A toy cat's ear gets pushed by thumbs: 30 N backward, 26.6 mm out from the datum. This part is the front of the left ear and carries the whole ear on the head.

Datum: the axis of a head screw, x outward along the ear, y across, z forward, with the head's seam at z = 0 (mm).
- The head is a ball of radius 38.5 about x = −31.5, in two shells that close on the seam.
- Front shell: leaves a gap 2.25 deep, from y = −12.1 to 4.6, and presses at (−0.5, −7.4). Its 4.2 screw boss passes through the datum.
- Rear shell: has a 1.96 hole, 5 deep, at (−0.5, −7.4), and a notch 7.8 wide and 6.1 deep on the same y, from x = 2 outward.
- The ear's back shell takes 1.7 mm screws from behind at (26.6, 0.2), (10.9, 4.0) and (7.9, −16.7).

100,000 a year.

The thumb's moment has to cross the head's skin through a gap only 2.25 mm deep, so depth must come from the notch behind it. The part is moulded in ABS.

- The root is a tab 2.2 mm thick and 16.5 wide, with a hole for the screw boss.
- Two ribs behind it, 1.0 mm thick at the foot and 6 high, pass through the notch. At the skin the moment is 30 × 19.6 = 590 N mm and the section modulus about 29 mm³, which gives 20 MPa, about half of what ABS yields at. The flat tab alone would have 13 mm³ and see 44.
- The ribs keep their full height to x = 9 and run out by 18. Beyond there the screwed-on back shell shares the load, and that spot needs a test.
- A 2 mm peg presses into the rear shell's hole and holds the ear until the head is closed.
- Three 3.7 mm bosses take the back shell's screws.
- The front is dished for looks. The dish leaves a floor of 1.7 mm over the ribs, and this sets their thickness: ribs of 1.8 would see only 11 MPa, but they would be thicker than the floor and show on the front as sink marks. At 1.0 the foot is 0.6 of the floor, about the most that a visible face in ABS allows.

CAD program (build123d, mm):

```python
"""Ear front left. Drawn from the head's centre, with the seam at Z = 0: X toward the cat's left, Y up, Z forward.
The brief's datum stands at (21, 23.5), and its x is turned 48.2 degrees from X toward Y."""

import functools
from bisect import bisect
from itertools import accumulate
from math import atan2, copysign, cos, degrees, dist, exp, hypot, pi, radians, sin, sqrt, tan
from build123d import *

def rib(x0, y0, x1, y1, near, full, far=None):
    return (x0, y0, x1, y1, near, near if far is None else far, full, full)


EAR = (rib(25, 14, 25, 14, 0, 2.5), rib(17, 27, 35.5, 6.5, 3.5, 2.5, 8.5), rib(16.5, 32.5, 40, 9.5, 4, 2.5, 10.5), rib(23, 39, 43, 22, 4, 2.5, 11.5),
       rib(30.5, 45, 44, 36, 4, 2.5, 9), rib(36.5, 49.5, 43, 46.5, 2.5, 2.5, 5.5), rib(40.5, 50.5, 40.5, 50.5, 0, 2.5))
EAR_DISH = (rib(26, 20, 26, 20, 0, 2.5), rib(22.5, 31, 38, 17, 2.5, 2.5), rib(27, 37.5, 40.5, 26, 2.5, 2.5), rib(33, 43.5, 41, 38, 2.4, 2.5), rib(39.5, 47, 39.5, 47, 0, 2.5))
LEG_SEAM, LEG_SEAM_AT, LEG_SPLAY = 27, 54, 0.14  # for splayed forms only; the ear doesn't use them


@functools.cache
def flow(rows):
    """A closed spline through the ribs, out and back, so that both tips come round. Gives the rib at t (0 to 1)."""
    loop = [*rows, *((r[2], r[3], r[0], r[1], -r[4], -r[5], r[6], r[7]) for r in rows[-2:0:-1])]
    steps = [sqrt(dist(a[:6], b[:6])) for a, b in zip(rows, rows[1:])]
    marks, steps, count = [0, *accumulate(steps)], steps + steps[::-1], len(loop)
    slopes = [[0] * 8] * count
    for _ in range(25):
        for i in range(count):
            g, h, k = steps[i - 1], steps[i], (i + 1) % count
            slopes[i] = [(3 * (h * (p - a) / g + g * (b - p) / h) - h * m - g * n) / (2 * (g + h)) for a, p, b, m, n in zip(loop[i - 1], loop[i], loop[k], slopes[i - 1], slopes[k])]

    def rib_at(t):
        i = min(bisect(marks, t * marks[-1]), len(rows) - 1) - 1
        h = steps[i]
        u = (t * marks[-1] - marks[i]) / h
        return [(1 + 2 * u) * (1 - u) ** 2 * a + u * (1 - u) ** 2 * h * m + u * u * (3 - 2 * u) * b + u * u * (u - 1) * h * n for a, b, m, n in zip(loop[i], loop[i + 1], slopes[i], slopes[i + 1])]
    return rib_at


def leg_seam(y):
    return LEG_SEAM + LEG_SPLAY * (LEG_SEAM_AT - y)


def skin_point(rows, side, sink, t, turn, depth=0, swells=(), splayed=False):
    """The point of rib t at the angle turn (0 to pi, from seam to seam), depth under the skin."""
    def point(t, turn):
        x0, y0, x1, y1, *rest = flow(rows)(t)
        crown, full = rest[side < 0], rest[2 + (side < 0)]
        reach = (abs(cos(turn)) ** full + abs(sin(turn)) ** full) ** (-1 / full)
        u, high = (1 + reach * cos(turn)) / 2, crown * reach * sin(turn)
        x, y = x0 + (x1 - x0) * u, y0 + (y1 - y0) * u
        high *= 1 + sum(h * exp(-((x - s * a) / wide) ** 2 - ((y - b) / tall) ** 2) for a, b, wide, tall, h in swells for s in (1, -1)) / hypot(high, 8)
        return Vector(x, y, side * (high - sink) + (leg_seam(y) if splayed else 0))
    if not depth:
        return point(t, turn)
    normal = (point(t + 1e-4, turn) - point(t - 1e-4, turn)).cross(point(t, turn + 1e-3) - point(t, turn - 1e-3)).normalized()
    (x0, y0, x1, y1, *_), before, after = (flow(rows)(v) for v in (0.5, 0.49, 0.51))
    hand = (x1 - x0) * (after[1] + after[3] - before[1] - before[3]) - (y1 - y0) * (after[0] + after[2] - before[0] - before[2])
    return point(t, turn) - normal * depth * side * copysign(1, hand)


@functools.cache
def skin(rows, side, sink, depth=0, swells=(), splayed=False, ribs=28, across=14):
    """The half of a form on that side (+1 or -1), depth under its skin. Its widest line is sunk behind the seam, which gives the rim its draft."""
    first = 1e-5 * 0.35 * sink / max(flow(rows)(1e-5)[4:6])
    last = 1 - 1e-5 * 0.35 * sink / max(flow(rows)(1 - 1e-5)[4:6])
    sections = []
    for k in range(ribs):
        t = first + (last - first) * k / (ribs - 1)
        at = functools.partial(skin_point, rows, side, sink, t, depth=depth, swells=swells, splayed=splayed)
        points = [at(pi * j / across) for j in range(across + 1)]
        if k in (0, ribs - 1):
            end = Plane(points[0], z_dir=(points[-1] - points[0]).cross(Vector(0, 0, 1)))
            points = [p.project_to_plane(end) for p in points]
        rise = [Vector(0, 0, (points[1] - points[0]).Z), Vector(0, 0, (points[-1] - points[-2]).Z)]
        arch = Edge.make_spline(points, rise, parameters=list(range(across + 1)), scale=False)
        sections.append(Wire([arch, Edge.make_line(points[-1], points[0])]))
    return Solid.make_loft(sections)


LIMB_SINK = 0.6
DRAFT = 1
PLAY = 0.1
LEAD_IN = 0.4
BOSS = 4.2
SMALL_PILOT = 1.35
SMALL_BOSS = 3.7
HEAD_SCREWS = ((21, 23.5), (-21, 23.5), (17, -28), (-17, -28))
HEAD_R = 38.5
EAR_GAP = 0.25
EAR_SCREWS = ((38.6, 43.5), (25.3, 34.3), (38.7, 18.3))
EAR_BOSS_END = 4
EAR_TAB, EAR_TAB_T = (-4, 10.5, -12, 4.5), 2.2  # from the head screw under it: from and to along the ear, and across it
EAR_RIB, EAR_RIB_PITCH, EAR_RIB_RUN = (1, 6), 6, (-3, 9, 18)  # thick at the foot (0.6 of the dish's floor, against sink marks), high; they start, begin to fall, and end
EAR_PEG_AT = (-0.5, -7.4)
EAR_PEG = (2, 4)


def bearing(a, b):
    return degrees(atan2(b[1] - a[1], b[0] - a[0]))


def Taper(d, z0, z1, draft=DRAFT, mode=Mode.ADD):
    """A boss or hole along Z with draft: d across at z0, growing toward z1."""
    along = Plane((0, 0, z0), x_dir=(1, 0, 0), z_dir=(0, 0, z1 - z0))
    grown = d / 2 + abs(z1 - z0) * tan(radians(draft))
    return BasePartObject(Solid.make_cone(d / 2, grown, abs(z1 - z0), along) if draft else Solid.make_cylinder(d / 2, abs(z1 - z0), along), mode=mode)


def Spigot(d, z0, z1, draft=DRAFT):
    """A boss or peg like Taper, with a lead-in at its tip z0."""
    way, neck, root = copysign(1, z1 - z0), *(d / 2 + high * tan(radians(draft)) for high in (LEAD_IN, abs(z1 - z0)))
    section = Wire.make_polygon([(0, 0, z0), (neck - LEAD_IN, 0, z0), (neck, 0, z0 + way * LEAD_IN), (root, 0, z1), (0, 0, z1)])
    return BasePartObject(Solid.revolve(Face(section), 360, Axis.Z))


def spot(at, angle=0, z=0):
    return Location((*at, z), (0, 0, angle))


def rod(d, z0, z1, mode=Mode.ADD):
    return Taper(d, z0, z1, draft=0, mode=mode)


def past(plane, side):
    """All the room on one side of a plane, to trim a form with."""
    return plane.location * Pos(-200, -200, min(side, 0) * 100) * Solid.make_box(400, 400, 100)


EAR_ROOTS = [spot(at, bearing((0, 0), at)) for at in HEAD_SCREWS[:2]]  # X points out through the ear
TAB_MIDDLE, TAB_WIDE = (EAR_TAB[2] + EAR_TAB[3]) / 2, EAR_TAB[3] - EAR_TAB[2]


def at_ears(along, across):
    """A place at the left ear's root and its twin at the right one."""
    return [root * Pos(along, way * across) for root, way in zip(EAR_ROOTS, (1, -1))]


def ear_ribs():
    """Two ribs behind an ear's root, in its frame, which run out toward the tip."""
    (thick, high), (start, knee, end) = EAR_RIB, EAR_RIB_RUN
    with BuildPart() as ribs:
        with BuildSketch():
            with Locations(((start + end) / 2, EAR_PEG_AT[1])), GridLocations(0, EAR_RIB_PITCH, 1, 2):
                SlotOverall(end - start, thick)
        extrude(amount=-high, taper=DRAFT)
        split(bisect_by=Plane((knee, 0, -high), z_dir=(1 - high, 0, end - knee)), keep=Keep.TOP)
    return ribs.part


@functools.cache
def make_ear_front_left():
    with BuildPart() as front:
        add(skin(EAR, 1, LIMB_SINK, ribs=22))
        add(past(Plane.XY, -1), mode=Mode.SUBTRACT)
        add(Pos(0, 0, 3.6) * skin(EAR_DISH, -1, LIMB_SINK, ribs=18), mode=Mode.SUBTRACT)
        Taper(2 * (HEAD_R + EAR_GAP), -1, 6, draft=1, mode=Mode.SUBTRACT)
        with BuildSketch():  # the root: a ribbed tab that is pegged to the back of the head, and clamped by the face
            with Locations(at_ears((EAR_TAB[0] + EAR_TAB[1]) / 2, TAB_MIDDLE)[0]):
                RectangleRounded(EAR_TAB[1] - EAR_TAB[0], TAB_WIDE, 1)
            with Locations(HEAD_SCREWS[0]):
                Circle(BOSS / 2 + 2 * PLAY, mode=Mode.SUBTRACT)
        extrude(amount=EAR_TAB_T)
        add(EAR_ROOTS[0] * ear_ribs())
        with Locations(at_ears(*EAR_PEG_AT)[0]):
            Spigot(EAR_PEG[0], -EAR_PEG[1], 0, 0)
        with Locations(*EAR_SCREWS):
            Spigot(SMALL_BOSS, -EAR_BOSS_END, 0)
            rod(SMALL_PILOT, -EAR_BOSS_END, 0.5, Mode.SUBTRACT)
    return front.part


result = make_ear_front_left()
```
